Small coloured pins fasten and trim a toy robot, 250,000 a year. The hardest job is at the sides of the head, where one pin goes through 4.3 mm holes in two steel sheets of 0.8 mm each and must by itself keep the outer one, a 1 g tab free to swing about the pin, from turning. Another sits in a plastic plate 1.5 mm thick, where two screw heads of 7.6 mm diameter have their centres 7.07 mm from the pin's; a child pushes every pin in and pulls it out by hand.

Only friction can stop the tab from turning, so the stem is a tight fit: 4.37 at the head, swelling to 4.44, in a 4.3 hole. A 2 mm slit makes two legs that bend and press on both sheets. The mould is trimmed to ±0.04, so that even the thinnest stem, 4.33 at the head and 4.40 at the barbs, is over a true 4.3. But a hole to ISO 273's H12 may reach 4.42 and leave that stem loose, so the holes in both sheets must finish at 4.33 or less, plating included. I expect about 30 N in and out, to be tested.

The barbs start at 1.65, just behind two sheets of 0.8, and also clear the 1.5 plate.

The screw heads leave room for 6.5 across. The pin's head is 5.9, so it clears them by 0.3, and 1.8 high. A 2.4 bore runs through it into the slit, which makes it a ring.

In PP the legs survive repeated use. The mould parts along the stem, and a slide forms the face and carries the bore's pin.

CAD program (CadQuery, mm):

```python
"""Ring pin. The head's bore opens into the slit."""

import cadquery as cq

HOLE = 4.3  # ISO 273 fine clearance for M4
GAUGE = 0.8
DRAFT = 1
INSIDE_R = 0.5  # of mouldings
LEAD_IN = 0.3
STEM_L = 3.8
RING_STEM_D = (4.37, 4.44)  # over the hole's size: its grip alone keeps the outer sheet at the head's side from turning, about 30 N in and out
STEM_TIP_D = 3.4
STEM_SLIT = 2
BARB_D = (4.65, 4.2)  # across the slit and along it
BARB_START = 2 * GAUGE + 0.05
BARB_RAMP = 0.25
PIN_BORE = 2.4
RING_D = 5.9
RING_H = 1.8
RING_EDGE = 0.5


def push_pin(head_d, head_h, edge, stem_d):
    """The head stands on z = 0. The stem points to -z, is a tight fit in a kit hole, and is slit along y."""
    head = (
        cq.Workplane("XY")
        .circle(head_d / 2)
        .extrude(head_h, taper=2 * DRAFT)
        .faces(">Z")
        .edges()
        .fillet(edge)
    )
    stem = (
        cq.Workplane("XY")
        .circle(stem_d[0] / 2)
        .workplane(offset=-BARB_START)
        .circle(stem_d[1] / 2)
        .workplane(offset=-BARB_RAMP)
        .ellipse(BARB_D[0] / 2, BARB_D[1] / 2)
        .workplane(offset=BARB_START + BARB_RAMP - STEM_L)
        .circle(STEM_TIP_D / 2)
        .loft(ruled=True)
    )
    slit = (
        cq.Workplane("XY", origin=(0, 0, -STEM_L))
        .box(STEM_SLIT, 2 * HOLE, STEM_L, centered=(True, True, False))
        .edges("|Y and >Z")
        .fillet(INSIDE_R)
    )
    return head.union(stem).cut(slit)


result = (
    push_pin(RING_D, RING_H, RING_EDGE, RING_STEM_D)
    .faces(">Z")
    .workplane(origin=(0, 0, RING_H))
    .hole(PIN_BORE, RING_H + INSIDE_R)
    .faces(">Z")
    .edges(cq.selectors.RadiusNthSelector(0))
    .fillet(LEAD_IN)
)
```
